Please design the nut that moves both objectives of a pair of binoculars together.

It runs on a spindle with a two-start square thread: 3 mm lead, 6 mm outside, 4.8 mm root, grooves 0.8 mm wide. Stops on the spindle are 12.6 mm apart, and the nut must travel 4 mm between them.

Two forks, each 2.75 mm thick and 3.8 mm apart from centre to centre, reach in from the sides and must follow it both ways with as little play as they can slide with. Their gaps are 8.4 mm (lower fork) and 8.8 mm (upper). The lower one also swings 44° round the nut as the binoculars fold.

The upper fork has a key, 2.4 mm wide, with its rounded inner end 4.5 mm from the axis. It stands 1.0 mm above that fork and 0.8 below. The key alone keeps the nut from turning, against 0.3 N m at the stops. The space round it is 12.5 mm across. Yearly need: 100,000.

The stops leave 12.6 - 4 = 8.6 mm for the length. In that I fit three flanges 1 mm thick and two grooves 2.8 mm wide, which give each fork 0.05 mm of play. The grooves go all round, so the lower fork can swing.

The flanges are 11.5 mm across, to clear the 12.5 mm space, and the neck is 8.2 mm, to pass the forks. That leaves only 1.05 mm of wall over the thread, so I make it of brass rather than plastic, turned from bar.

The thread's grooves are 0.75 mm wide, with 0.05 mm of backlash.

A milled notch, 2.5 mm wide and 4.8 mm deep from the top, takes the key through two flanges. The key's rounded end reaches its full width only 5.7 mm from the axis, so it pushes there, close to the flanges' rim, with 300/5.7 = 53 N, and two flanges share it. The notch ends at the lower groove, so the third flange stays whole.

The part in CadQuery (millimetres):

```python
"""Focus nut."""

import cadquery as cq

NEAR, FAR = -3.2, 0.8  # travel of the objectives from infinity
SPINDLE_Z = 5.4
LEAD_D = 6
LEAD_ROOT = 4.8
LEAD = 3
STARTS = 2
SHOULDER_Z = 18
NUT_GROOVE = 0.75
LEAD_PLAY = 0.1
THREAD_Z = 4
NUT_Z, NUT_TOP_Z = SPINDLE_Z - NEAR, SHOULDER_Z - FAR
NUT_FLANGE_D = 11.5
NUT_FLANGE_T = 1
NUT_NECK_D = 8.2
FORK_GROOVE = 2.8
KEY_W = 2.5
KEY_R = 4.3
LEFT_ARM_Z, RIGHT_ARM_Z = NUT_Z + NUT_FLANGE_T, NUT_TOP_Z - NUT_FLANGE_T - FORK_GROOVE
NOTCH_DEEP = 2 * NUT_FLANGE_T + FORK_GROOVE


def turned(*profile):
    """A round body from its (radius, z) outline."""
    return cq.Workplane("XZ").polyline(profile).close().revolve(360, (0, 0, 0), (0, 1, 0))


def lead_grooves(r0, r1, width, z0, turns):
    """The grooves of the focus thread, turn by turn; the first is centred on z0 at +x."""
    helix = cq.Wire.makeHelix(LEAD, LEAD, r0, cq.Vector(0, 0, z0))
    groove = (
        cq.Workplane("XZ")
        .moveTo((r0 + r1) / 2, z0)
        .rect(r1 - r0, width)
        .sweep(helix, isFrenet=True)
        .val()
    )
    return [
        groove.moved(cq.Location((0, 0, k * LEAD), (0, 0, 1), 360 * start / STARTS))
        for k in range(turns)
        for start in range(STARTS)
    ]


def make_washer(bore, d, thickness):
    return turned((bore / 2, 0), (d / 2, 0), (d / 2, thickness), (bore / 2, thickness))


bore = (LEAD_ROOT + LEAD_PLAY) / 2
grooves = lead_grooves(bore - 0.2, (LEAD_D + LEAD_PLAY) / 2, NUT_GROOVE, THREAD_Z + LEAD / STARTS / 2, 5)

nut = make_washer(2 * bore, NUT_FLANGE_D, NUT_TOP_Z - NUT_Z).translate((0, 0, NUT_Z))
for z in (LEFT_ARM_Z, RIGHT_ARM_Z):
    nut = nut.cut(make_washer(NUT_NECK_D, NUT_FLANGE_D, FORK_GROOVE).translate((0, 0, z)))

# notch for the upper fork's key
notch = (
    cq.Workplane("XY", origin=(KEY_R + KEY_W, 0, NUT_TOP_Z))
    .slot2D(2 * KEY_W, KEY_W)
    .extrude(-NOTCH_DEEP)
)
nut = nut.cut(notch)

for groove in grooves:
    nut = nut.cut(groove)

result = nut
```
